- Task: brings the motor's torque into a strain wave gearbox and passes it to a floating coupling ring.
- Datum: motor-side end, z toward the output.
- Motor shaft: 14 mm, key 5 × 5 to DIN 6885, 16.3 across bore and keyway. The shaft also takes the thrust.
- Coupling ring: 38 outside, 30 inside, its face toward the output at z = 18.05. Two opposite lugs, 5.95 wide and 2 high, point toward the output and slide up to 0.2 mm each way.
- Cam: surrounds the hub from z = 3.5 to 15 with a 26.4 bore, and floats on it.
- A 26 mm thrust washer ends at z = 3.5, with a 26 × 1.2 circlip behind it.
- Screw heads turn slowly at z = 25.
- 4 N m at most, up to 5,600 rpm, greased.
- The lugs may have 0.05 mm of play.
- 5,000 a year.

The torque is small, but the lugs slide in their slots on every turn, so wear decides more than strength. C45 can be hardened just at the slots by induction. The hub is turned from bar, slotted and broached; then the slots, the bore and the thrust face are ground.

A 26 mm barrel suits washer and circlip, and leaves 2.8 mm between the circlip's groove and the keyway's corners.

The flange is 38 mm across, like the coupling ring, and 3.5 mm thick. The slots run right through it, so the 2 mm lugs can't touch bottom. It ends at z = 21.6, 3.4 mm from the screw heads. Its slots are 6 mm wide for 0.05 mm of play. They start 13.1 mm from the centre, just outside the barrel, and lie square to the keyway.

CAD program (CadQuery, mm):

```python
"""Input hub. Sits on the motor shaft, keyway toward +x, and drives the slider by two slots. Origin: the motor-side end."""

import cadquery as cq

EDGE = 0.3  # edge break
LEAD_IN = 0.5
QUENCH_R = 0.5  # inside corners of hardened pieces
LENGTH = 52  # output face to hub end
BOSS_DEPTH = 14.5
CUP_L = 34
SLIDER_D = 38
LUG_W = 6
SLOT_R = 1.5
CLIP_GROOVE_D = 24.9
CLIP_GROOVE_W = 1.3
HUB_BORE, KEY_W, KEY_ACROSS = 14, 5, 16.3
HUB_D, HUB_L, HUB_FLANGE_T = 26, 21.6, 3.5
HUB_SLOT_ROOT = 13.1
CAM_DEPTH = BOSS_DEPTH + CUP_L
CLIP_Z = LENGTH - CAM_DEPTH - CLIP_GROOVE_W  # hub end to the circlip's groove

under = HUB_L - HUB_FLANGE_T

flange = (
    cq.Workplane("XY", origin=(0, 0, under))
    .circle(SLIDER_D / 2)
    .extrude(HUB_FLANGE_T)
    .edges("%CIRCLE")
    .chamfer(EDGE)
)

clip_groove = (
    cq.Workplane("XY", origin=(0, 0, CLIP_Z))
    .circle(SLIDER_D / 2)
    .circle(CLIP_GROOVE_D / 2)
    .extrude(CLIP_GROOVE_W)
)

slot_y = HUB_SLOT_ROOT + SLIDER_D / 2
slots = (
    cq.Workplane("XY", origin=(0, 0, under))
    .pushPoints([(0, slot_y), (0, -slot_y)])
    .rect(LUG_W, SLIDER_D)
    .extrude(HUB_FLANGE_T)
    .edges("|Z")
    .fillet(SLOT_R)
)

keyway = cq.Workplane("XY").box(
    KEY_ACROSS - HUB_BORE / 2, KEY_W, HUB_L, centered=(False, True, False)
)

hub = (
    cq.Workplane("XY")
    .circle(HUB_D / 2)
    .extrude(under)
    .union(flange)
    .edges(
        cq.selectors.BoxSelector(
            (-HUB_D / 2 - 1, -HUB_D / 2 - 1, under - 1),
            (HUB_D / 2 + 1, HUB_D / 2 + 1, under + 1),
            boundingbox=True,
        )
    )
    .fillet(QUENCH_R)
    .faces(">Z")
    .workplane(origin=(0, 0, HUB_L))
    .hole(HUB_BORE)
    .faces("<Z")
    .edges()
    .chamfer(LEAD_IN)
    .faces(">Z")
    .edges(cq.selectors.RadiusNthSelector(0))
    .chamfer(LEAD_IN)
    .cut(clip_groove)
    .cut(slots)
    .cut(keyway)
)

result = hub
```
